- An operator folds a keyboard shelf down from a machine's front by this part.
- Folded up, the shelf stands upright with its flat underside facing the operator, and a magnet holds it.
- The shelf is 2.5 mm 304 sheet. Its underside is free for fastening, but the keyboard lies on the other face, so nothing may come through.
- Datum: the shelf's hinge line. The grip belongs 130 mm from it, in the middle of the shelf's width.
- The magnet pulls with 15 N, 166 mm from the hinge. At the grip that takes 15 x 166 / 130 = 19 N.
- It is used with gloved fingers, and wiped with isopropanol in a clean room.
- 20 a year.

The folded shelf shows a flat face, so the operator needs something that stands out from it and can be pinched. The simplest shape is a small angle: one leg lies on the shelf, the other is the grip.

It is laser-cut from 1.5 mm 304 and bent once. Being the same steel as the shelf, it can be spot-welded on, and no screw or rivet comes through under the keyboard.

Both legs are 15 mm long and 40 mm wide. That gives a thumb and two gloved fingers a hold, and leaves flat metal for the welds beside the bend, which is rounded by 1.5 mm inside.

The sheet is thick enough. If the 19 N pushes sideways on the grip's tip, it bends the angle with 19 x 13.5 = 257 N·mm. Over a section of 40 x 1.5 mm, or 15 mm³, that is 17 MPa, far below what 304 bears.

Square corners and sharp cut edges can slit a glove or a finger, or catch a wipe. So all four corners are rounded by 3 mm in the laser's outline, and all edges are deburred and rounded by about 0.3 mm. The model shows the corners; the edges' rounding is a finish, and isn't drawn.

The model, in build123d:

```python
"""Shelf pull. A finger tab that stands out from the folded shelf.

Drawn as with the shelf folded down: the origin lies on the shelf's underside, 130 mm from the hinge line and in the middle
of the width. y points to the hinge, and the grip hangs down along -z.
"""

from build123d import *

X, Y, Z = Vector(1, 0, 0), Vector(0, 1, 0), Vector(0, 0, 1)
SKIN = 1.5
PULL_W = 40
PULL_H = 15
CORNER_R = 3


def pair(middle, apart):
    return [middle - apart / 2, middle + apart / 2]


def span(size):
    """From and to: as given, or a length about 0."""
    return sorted(size) if isinstance(size, (list, tuple)) else pair(0, size)


def sketch_plane(axis, extent):
    """Where a feature along the axis starts, and its length. Its sketch is in y, z for X; in x, z for Y; in x, y for Z."""
    low, high = span(extent)
    return Plane.YZ.offset(low) if axis == X else Plane.XZ.offset(-high) if axis == Y else Plane.XY.offset(low), high - low


def prism(corners, extent, axis=Z, mode=Mode.ADD):
    """An outline, extruded; a third number rounds that corner."""
    plane, length = sketch_plane(axis, extent)
    with BuildSketch(plane) as outline:
        Polygon(*(corner[:2] for corner in corners), align=None)
        for corner in corners:
            if len(corner) > 2:
                fillet(outline.vertices().sort_by_distance((*corner[:2], 0))[0], corner[2])
    extrude(outline.sketch, length, plane.z_dir, mode=mode)


def fold(path, extent, axis, thickness=SKIN):
    """Sheet bent along a path that is one of its faces; the metal lies to the path's left, and the inside radius is one thickness."""
    points = [Vector(*point) for point in path]
    lefts = [Z.cross((b - a).normalized()) for a, b in zip(points, points[1:])]
    face, back = [], []
    for point, before, after in zip(points, [None, *lefts], [*lefts, None]):
        if before is None or after is None:
            other, radii = point + (after if before is None else before) * thickness, [(), ()]
        else:
            other = point + (before + after) * (thickness / (1 + before.dot(after)))
            radii = [(2 * thickness,), (thickness,)][::1 if before.cross(after).Z > 0 else -1]
        face.append((point.X, point.Y, *radii[0]))
        back = [(other.X, other.Y, *radii[1]), *back]
    prism(face + back, extent, axis)


with BuildPart() as part:
    fold([(PULL_H, 0), (0, 0), (0, -PULL_H)], PULL_W, X)
    fillet(part.edges().group_by(SortBy.LENGTH)[0], CORNER_R)  # the shortest edges are the four corners, across the sheet
    # All edges are deburred and rounded by about 0.3, which isn't drawn

result = part.part
```
